Background: a ceiling-style welding robot needs a true mounting face under a welded boom that is never machined.

Requirements, measured from the robot's vertical axis:
- Below: a robot foot 350 mm square and 25 mm thick, held by four M16 × 50 screws with 3 mm washers at ±145 / ±145 mm. Two 12 mm dowels, standing in this part, locate it at (105, −155) and (−105, 155).
- Above: a pad with six M12 threads at x = −145, 0, 145 and y = ±192 mm, with levelling shims between.
- Room: 441 mm between the boom's walls in y. The boom's bottom plate begins at x = −195 mm.
- The M12 screws are tightened from below before the robot is lifted up, and must not touch its foot.
- Load 6 kN downward and 2.6 kN sideways, both taken at the arm's shoulder, 150 mm out from the axis and 450 mm below the machined face, and 1.5 kN m of tipping from the shoulder's drive at its peak.
- 40 a year, on a milling table that takes 1 m.

One small plate carries all the accuracy here, so it is finished before it goes near the boom. I plasma-cut it from 32 mm S235, 360 × 424 mm, which leaves 8 mm to each wall.

Only a band 356 mm wide is faced, down to 30 mm, just enough for the 350 mm foot. The two ends stay as rolled. There, four 6.6 mm holes take the screws that hold the plate down, so that face and dowel holes are cut in one set-up.

The M16 threads go right through. A 50 mm screw passes washer and foot and grips 22 mm, 1.4 diameters. The dowel holes are 16 mm deep and reamed 0.03 mm under size for a press fit.

The M12 heads sit in 20 mm counterbores outside the foot, sunk 13 mm below the machined face. Foot and seat screws are 47 mm apart, so 3,000 N on each side bends the plate with under 3 MPa. Tipping is the harder load: 1.5 kN m from the drive, 6 kN × 0.15 m and 2.6 kN × 0.45 m make 3.6 kN m, which over the 384 mm between the two rows of seat screws adds 9.3 kN on one side. The 12.3 kN there bends the plate, 328 mm wide less its M16 holes, with 12 MPa, against a yield of 225 MPa.

CAD program (FreeCAD, mm):

```python
"""Seat plate, drawn upside down: the machined face is z = 0, and z points down to the robot's foot."""

import FreeCAD as App
import Part
from FreeCAD import Vector

CLEAR = {3: 3.4, 4: 4.5, 5: 5.5, 6: 6.6, 8: 9, 10: 11, 12: 13.5, 16: 18}
SPOT = {3: 6, 4: 8, 5: 10, 6: 11, 8: 15, 10: 18, 12: 20, 16: 33}  # counterbores and spot faces
EDGE_BREAK = 0.5
PRESS = 0.03  # the hole for a pressed pin is reamed this much under
DRAIN_D = 6.6  # holes for the fixture's screws
SEAT_L = 360
SEAT_W = 424
SEAT_T = 30
SEAT_STOCK, SEAT_BAND, SEAT_HOLDS = 31.75, 356, [(x, y) for x in (-72, 72) for y in (-195, 195)]  # a band is faced between the fixture's screws
SEAT_M, SEAT_SINK, SEAT_SCREWS = 12, 13, [(x, y) for x in (-145, 0, 145) for y in (-192, 192)]
FOOT_BOLT = 145
FOOT_BOLTS = [(x, y) for x in (-FOOT_BOLT, FOOT_BOLT) for y in (-FOOT_BOLT, FOOT_BOLT)]
FOOT_PINS, PIN_D, PIN_DEPTH = [(105, -155), (-105, 155)], 12, 16


def block(xs, ys, zs):
    return Part.makeBox(xs[1] - xs[0], ys[1] - ys[0], zs[1] - zs[0], Vector(xs[0], ys[0], zs[0]))


def drilled(part, points, d, depth, above=0):
    return part.cut([Part.makeCylinder(d / 2, depth + above, Vector(x, y, -depth)) for x, y in points])


def rims(part):
    """The outer edges of a piece's two end faces along the axis."""
    return [e for e in part.Edges if e.BoundBox.ZLength < 0.01]


def rectangle(xs, ys, zs, radius):
    part = block(xs, ys, zs)
    return part.makeFillet(radius, [e for e in part.Edges if e.BoundBox.ZLength > 0.01])


plate = rectangle((-SEAT_L / 2, SEAT_L / 2), (-SEAT_W / 2, SEAT_W / 2), (-SEAT_T, SEAT_STOCK - SEAT_T), 12)
plate = plate.makeChamfer(EDGE_BREAK, rims(plate))
plate = plate.cut(block((-SEAT_L / 2, SEAT_L / 2), (-SEAT_BAND / 2, SEAT_BAND / 2), (0, SEAT_STOCK)))
sides = [e for e in plate.Edges
         if abs(e.CenterOfMass.z) < 0.01 and e.BoundBox.XLength < 0.01 and e.BoundBox.ZLength < 0.01]
plate = plate.makeChamfer(EDGE_BREAK, sides)
plate = drilled(plate, SEAT_HOLDS, DRAIN_D, SEAT_T, SEAT_STOCK)
plate = drilled(plate, SEAT_SCREWS, CLEAR[SEAT_M], SEAT_T)
plate = drilled(plate, SEAT_SCREWS, SPOT[SEAT_M], SEAT_SINK, SEAT_STOCK)
plate = drilled(plate, FOOT_BOLTS, 16, SEAT_T)
plate = drilled(plate, FOOT_PINS, PIN_D - PRESS, PIN_DEPTH)

result = plate
Part.show(result)
```
